The first reduction gear of a steering servo turns at up to 3,100 rpm on a fixed 1.5 mm steel pin. It rests on a 4 mm boss round that pin; take the boss's top as zero height.

It is driven at 5.1:1 by a brass pinion 9.15 mm away: 10 teeth, module 0.3, 20°, 3.84 mm over the tips, 0.56 mm thick on the pitch circle, from −0.85 to +1.15, with 2 N at stall. It drives, at 43:9, a wheel on the same axis as the brass pinion: 43 teeth, module 0.35, 20°, 15.55 mm over the tips, 0.36 mm thick on the pitch circle, from +1.35 to +2.95, with 9 N.

The deck below lies at −0.55. The next gear on the pin starts at +3.15. A fixed post, 3.2 mm across, hangs over the brass pinion from +1.55 up, and the gear has to slide in under it. Grease and some damp; 60,000 a year.

Two ratios fix the counts: 51 teeth for the wheel and 9 for the pinion on top. The load is light and the speed high, so I mould both in one piece of acetal, which slides well on steel and hardly swells. At the small pinion, 9 / (1.6 × 0.35) = 16 MPa, times about 3.3 for form and notch, makes some 52 MPa against a yield of 65.

The wheel has to pass between deck and second wheel, so it is 1.1 mm thick: 0.3 clear of the deck and 0.5 under the wheel above as drawn, with 0.05 of play over the boss. At rest on the boss these are 0.25 and 0.55. A dish 0.3 mm deep in its underside takes the top of the boss, and also sinks the mould's gates out of the way.

The bore is 1.54 mm, which gives 0.04 of play on the pin. Tooth roots are fully rounded, since a sharp notch would use up the small margin.

CAD program (build123d, mm):

```python
"""First gear. A thin wheel, dished underneath, with its pinion on top

z = 0 is the wheel's underside, drawn 0.25 below the boss's top, with 0.05 of play over the boss.
WHEEL_1_Z and PINION_1_TOP count from the servo's base, where the boss's top is at 22.95.
"""

import math
from collections import namedtuple
from build123d import *

TIP_ROOM = 0.25  # between tip and root, in modules
Mesh = namedtuple("Mesh", "module pinion wheel centres pinion_tip wheel_tip thickness backlash pinion_room", defaults=[TIP_ROOM])
PIN_CENTRES = 9.15
MESH_1 = Mesh(0.3, 10, 51, PIN_CENTRES, 3.84, 15.66, 0.56, 0.05)
MESH_2 = Mesh(0.35, 9, 43, PIN_CENTRES, 4.15, 15.55, 0.73, 0.05)
PRESSURE_ANGLE = 20
RUN_PLAY = 0.04
WHEEL_1_Z, PINION_1_TOP = (22.7, 23.8), 26.05
DISH_D, DISH_DEPTH = 9, 0.3  # under the first gear, for the pin's boss and the gates
PIN_D = 1.5
GEAR_BORE = PIN_D + RUN_PLAY
UP = (Align.CENTER, Align.CENTER, Align.MIN)


def level(z):
    return Plane.XY.offset(z)


def polar(r, angle):
    return (r * math.cos(angle), r * math.sin(angle))


def involute(angle):
    return math.tan(angle) - angle


def teeth(module, count, tip, root, thickness, turn):
    """Involute teeth between two radii, with fully rounded roots; one tooth lies on +x, or that many pitches on."""
    alpha, pitch = math.radians(PRESSURE_ANGLE), 2 * math.pi / count
    base, foot = module * count / 2 * math.cos(alpha), root

    def roll(r):
        return math.acos(min(base / r, 1))

    def half_angle(r):
        return thickness / (module * count) + involute(alpha) - involute(roll(r))

    # The foot of the flank is where the root's arc runs into it without a corner.
    for _ in range(30):
        gap = pitch / 2 - half_angle(foot)
        foot = (foot + root / (math.cos(gap) - math.sin(gap) * math.tan((math.pi / 2 - gap - roll(foot)) / 2))) / 2

    radii = [foot + (tip - foot) * (k / 6) ** 1.5 for k in range(7)]
    edges = []
    for k in range(count):
        middle = (k + turn) * pitch
        rising = [Vector(polar(r, middle - half_angle(r))) for r in radii]
        falling = [Vector(polar(r, middle + half_angle(r))) for r in reversed(radii)]
        edges += [
            Edge.make_spline(rising),
            Edge.make_three_point_arc(rising[-1], polar(tip, middle), falling[0]),
            Edge.make_spline(falling),
            Edge.make_three_point_arc(falling[-1], polar(root, middle + pitch / 2), polar(foot, middle + pitch - half_angle(foot))),
        ]
    return Face(Wire(edges))


def pinion_of(mesh):
    root = mesh.centres - mesh.wheel_tip / 2 - mesh.pinion_room * mesh.module
    return teeth(mesh.module, mesh.pinion, mesh.pinion_tip / 2, root, mesh.thickness, 0)


def wheel_of(mesh, turn=0):
    """Its teeth take what the pinion's and the backlash leave of the pitch, at these centres."""
    alpha, span_d = math.radians(PRESSURE_ANGLE), mesh.module * (mesh.pinion + mesh.wheel)
    working = math.acos(span_d * math.cos(alpha) / (2 * mesh.centres))
    thickness = math.pi * mesh.module + span_d * (involute(working) - involute(alpha)) - mesh.thickness - mesh.backlash
    root = mesh.centres - mesh.pinion_tip / 2 - TIP_ROOM * mesh.module
    return teeth(mesh.module, mesh.wheel, mesh.wheel_tip / 2, root, thickness, turn)


z0, z1 = WHEEL_1_Z
with BuildPart() as gear:
    extrude(wheel_of(MESH_1), z1 - z0)
    extrude(level(z1 - z0) * pinion_of(MESH_2), PINION_1_TOP - z1)
    Cone(DISH_D / 2 + DISH_DEPTH, DISH_D / 2, DISH_DEPTH, align=UP, mode=Mode.SUBTRACT)
    Cylinder(GEAR_BORE / 2, PINION_1_TOP - z0, align=UP, mode=Mode.SUBTRACT)

result = gear.part
```
